- Closes the outer bearing of a motor wheel on an indoor cart, against dust and mop water. It turns with the wheel.
- Datum: floor of a round recess in the aluminium hub, 52 mm across and 4.5 mm deep.
- In the middle of that floor is a 28 mm hole through a 1.5 mm lip. The bearing lies directly behind the lip.
- The axle stands still. Its 15 mm tip ends 1 mm below the recess floor.
- Eight M3 threads in the floor, on a 41 mm circle, take cap screws with heads 5.5 mm wide and 3 mm high.
- Nothing may stand out past the hub's face, since the wheel passes close to door frames.
- 600 a year.

This is a round cover with a centring step, so it is turned from 6061 bar, like the hub's own material, and painted on the outside. The spigot and the flange's back are masked: a coat of 0.05 mm would make the spigot 0.1 mm wider, and it has only 0.06 mm of play in the lip.

The flange is 51 mm across and 1.5 mm thick. With 3 mm screw heads on it, the stack is 4.5 mm, exactly flush with the hub's face. A boss, 28 mm wide, fills the middle up to the same level and stays inside the ring of heads.

Behind the flange a 27.94 mm spigot centres the cap in the lip. It is 1.2 mm long, so it stops 0.3 mm short of the bearing. The spigot is hollowed to 24 mm, with its floor 0.5 mm above the recess floor. That keeps the turning cap 1.5 mm from the axle's tip. The eight holes are 3.4 mm, drilled in a jig.

The part in build123d (millimetres):

```python
"""Hub cap. z points out of the hub, from the axle's inner end; the recess floor is at z = 97.5."""

from build123d import *

CLEAR = {3: 3.4, 4: 4.5, 5: 5.5, 6: 6.6, 8: 9}  # clearance holes
HUB_FACE = 102
HUB_RECESS_D = 52
HUB_RECESS_FLOOR = 97.5
HUB_BOSS_D = 28
CAP_PCD, CAP_COUNT, CAP_FLANGE = 41, 8, 1.5
OUTER_BEARING = (15, 32, 9)
OUTER_AT = 87
OUTER_LIP_D = 28


def half_section(*points):
    """A turned piece's section from (radius, z) corners."""
    with BuildSketch(Plane.XZ) as section:
        with BuildLine():
            Polyline(*points, close=True)
        make_face()
    return section.sketch


OUTER_TO = OUTER_AT + OUTER_BEARING[2]
CAP_SPIGOT, CAP_HOLLOW_D, CAP_FLOOR = OUTER_TO + 0.3, 24, HUB_RECESS_FLOOR + 0.5
CAP_INSIDE = [(OUTER_LIP_D / 2 - 0.33, CAP_SPIGOT), (OUTER_LIP_D / 2 - 0.03, CAP_SPIGOT + 0.3), (OUTER_LIP_D / 2 - 0.03, HUB_RECESS_FLOOR),
              (HUB_RECESS_D / 2 - 0.5, HUB_RECESS_FLOOR)]
CAP_OUTSIDE = [(HUB_BOSS_D / 2 - 0.5, HUB_FACE), (HUB_BOSS_D / 2, HUB_FACE - 0.5), (HUB_BOSS_D / 2, HUB_RECESS_FLOOR + CAP_FLANGE),
               (HUB_RECESS_D / 2 - 0.5, HUB_RECESS_FLOOR + CAP_FLANGE)]

with BuildPart() as cap:
    revolve(half_section((0, CAP_FLOOR), (CAP_HOLLOW_D / 2, CAP_FLOOR), (CAP_HOLLOW_D / 2, CAP_SPIGOT), *CAP_INSIDE, *CAP_OUTSIDE[::-1], (0, HUB_FACE)), Axis.Z)
    with Locations((0, 0, HUB_FACE)), PolarLocations(CAP_PCD / 2, CAP_COUNT):
        Hole(CLEAR[3] / 2)

result = cap.part
```
